The aluminium nose of a cordless impact wrench knocks against wheel rims and paint. This part cushions it. It also keeps a clear plastic cover from sliding forwards off the case behind.

All distances are measured back from the nose's front face.
- The nose is 33.0 mm across at the face and 33.6 mm at a shoulder 10.7 mm back.
- A groove runs round it from 6.5 to 9.0 mm back, with a floor 31.8 mm across.
- The cover's front edge lies 11 mm back, a ring from 40.7 to 43.1 mm across.
- Sockets turn from 1 mm ahead of the face, and must not rub.
- It goes on by hand, after the cover, and can be replaced on site.
- Grease, cold and a hot case must not harden it.
- Yearly need: 100,000.

Silicone stays soft in cold and heat and stretches enough to go on without tools. The ring is compression moulded, and its one small undercut strips off the core.

A bead 2.3 mm wide sits in the 2.5 mm groove. Its bore is 31.6 mm, 0.2 mm less than the groove's floor, so it stays lightly stretched. To get there it passes a nose of about 33.4 mm, a stretch of under 6 %.

The rear flange is 44.8 mm across. It covers the whole front edge of the clear cover, with a gap of 0.35 mm. The bead can shift 0.1 mm forwards in its groove, so the cover can move 0.45 mm.

From the flange the outside curves in to 35.8 mm at the front. Outside the nose's surface the rubber is therefore thickest, 5.6 mm, at the flange. The front stands 0.4 mm past the metal face, which shields the nose's edge, and 0.6 mm remains to a turning socket, or 0.5 mm with the bead shifted forwards.

The part in OpenSCAD (millimetres):

```openscad
/*
Bumper. z runs forwards along the nose's axis; the nose's front face is at z = 65.
*/

$fn = 96;

EAR_X = 13;
NOSE = 65;
NOSE_R = 16.5;
NOSE_GROOVE = [56, 58.5, 15.9];
CASE = [[26.3, EAR_X], [26, 28], [25.5, 34], [23.8, 44], [22, 50], [20.2, 54]]; // radius, z

rear = CASE[len(CASE) - 1][1] + 0.35;
z0 = NOSE_GROOVE[0];
z1 = NOSE_GROOVE[1];
r = NOSE_GROOVE[2];

// centre of the circle through three points
function centre(a, b, c) =
    let (d = 2 * (a.x * (b.y - c.y) + b.x * (c.y - a.y) + c.x * (a.y - b.y)))
    [
        (a * a * (b.y - c.y) + b * b * (c.y - a.y) + c * c * (a.y - b.y)) / d,
        (a * a * (c.x - b.x) + b * b * (a.x - c.x) + c * c * (b.x - a.x)) / d
    ];

// points of the arc from a through b to c, for an arc that stays right of its centre
function arc(a, b, c, steps = 24) =
    let (
        m = centre(a, b, c),
        radius = norm(a - m),
        start = atan2(a.y - m.y, a.x - m.x),
        end = atan2(c.y - m.y, c.x - m.x)
    )
    [for (i = [0:steps])
        let (t = start + (end - start) * i / steps)
        m + radius * [cos(t), sin(t)]];

// half section: radius across, z up
module section() {
    polygon(concat(
        [
            [NOSE_R + 0.3, NOSE + 0.4],
            [NOSE_R + 0.2, z1 - 0.1],
            [r - 0.1, z1 - 0.1],
            [r - 0.1, z0 + 0.1],
            [NOSE_R + 0.26, z0 + 0.1],
            [NOSE_R + 0.3, rear],
            [22.4, rear]
        ],
        arc([22.4, rear + 1], [20.7, 60.8], [17.9, NOSE + 0.4])
    ));
}

rotate_extrude() section();
```
